Five walkers a year each need a bar that spreads two front casters from a central hub. The hub is 40 mm long and bored 27.2 mm, and its M8 screw crosses the middle of the bar from front to rear, 7.5° from level. Solid 22 mm arms enter both ends and begin 145 mm from the middle; each is held by M5 screws from below at 205 and 230 mm, and the left one also by M4 screws from the front at 155, 210 and 235 mm. The arms' caster flats start at 340 mm and must stay free. Each caster pushes up with 260 N, at most 413 mm from the middle, and the bar is in sight, is wiped down and gets knocked by door frames.

The arms go inside and the hub outside, which calls for a tube. Standard 26.9 × 2.3 mm pipe fits both at its nominal size: it slides into the 27.2 mm hub, and its 22.3 mm bore takes the 22 mm arms. But a wall 10% thick, which pipe standards allow, closes the bore to 21.8 mm, and a weld seam inside can also stop an arm. The outside may be 0.3 mm over as well, which fills the hub's bore. So the pipe is bought seamless and at most 27.1 mm outside, and an end that an arm does not enter freely is opened to 22.3 mm, 115 mm deep.

Bending is greatest in the middle: 260 N × 413 mm = 107 N m. The section modulus is 1,008 mm³, so the stress is about 107 MPa, roughly half the yield of 304. The 8.2 mm screw hole runs from front to rear, near the neutral line for upward loads, where it costs little strength.

Stainless steel needs no coating that knocks could chip. The tube is sawn to 518 mm, which leaves 24 mm beyond the last screw and stays well short of the caster flats. Both ends are faced and chamfered by 0.4 mm, so the arms start easily. All cross holes are drilled in a jig.

The part in build123d (millimetres):

```python
"""Crossbar, drawn from its middle: x runs to the rear, y up, and z along the bar to the left."""

import math
from functools import cache
from build123d import *

RIGHT, LEFT = -1, 1
SIDES = {RIGHT: "right", LEFT: "left"}
PX = (1, 0, 0)
PY = (0, 1, 0)
BASE = (Align.CENTER, Align.CENTER, Align.MIN)
CLEAR = {3: 3.4, 4: 4.5, 5: 5.5, 6: 6.6, 8: 9}
LEAD = 0.4  # lead-in chamfers
NOSE_SLOPE = 7.5
SLEEVE_D = 26.9
SLEEVE_WALL = 2.3
SLEEVE_L = 518
ARM_SCREWS = (205, 230)
ARM_FRONT_SCREWS = (155, 210, 235)


def polar(r, angle):
    return r * math.cos(math.radians(angle)), r * math.sin(math.radians(angle))


def facing(spot, way):
    return Plane(spot, z_dir=way).location


def holes(spots, way, d, depth):
    """Plain holes; at a screw's size they are threads right through."""
    with Locations(*[facing(spot, way) for spot in spots]):
        Cylinder(d / 2, depth, align=BASE, mode=Mode.SUBTRACT)


def rod(d, z0, z1, at=(0, 0), mode=Mode.ADD):
    with Locations((*at, z0)):
        Cylinder(d / 2, z1 - z0, align=BASE, mode=mode)


def span(size, middle=0):
    return middle - size / 2, middle + size / 2


@cache
def make_crossbar():
    with BuildPart() as part:
        rod(SLEEVE_D, *span(SLEEVE_L))
        rod(SLEEVE_D - 2 * SLEEVE_WALL, *span(SLEEVE_L), mode=Mode.SUBTRACT)
        chamfer(part.edges().filter_by(GeomType.CIRCLE), LEAD)
        holes([(*polar(-SLEEVE_D, NOSE_SLOPE), 0)], (*polar(1, NOSE_SLOPE), 0), 8.2, 2 * SLEEVE_D)
        holes([(0, -SLEEVE_D / 2, s * z) for s in SIDES for z in ARM_SCREWS], PY, CLEAR[5], SLEEVE_D / 2)
        holes([(-SLEEVE_D / 2, 0, z) for z in ARM_FRONT_SCREWS], PX, CLEAR[4], SLEEVE_D / 2)
    return part.part


result = make_crossbar()
```
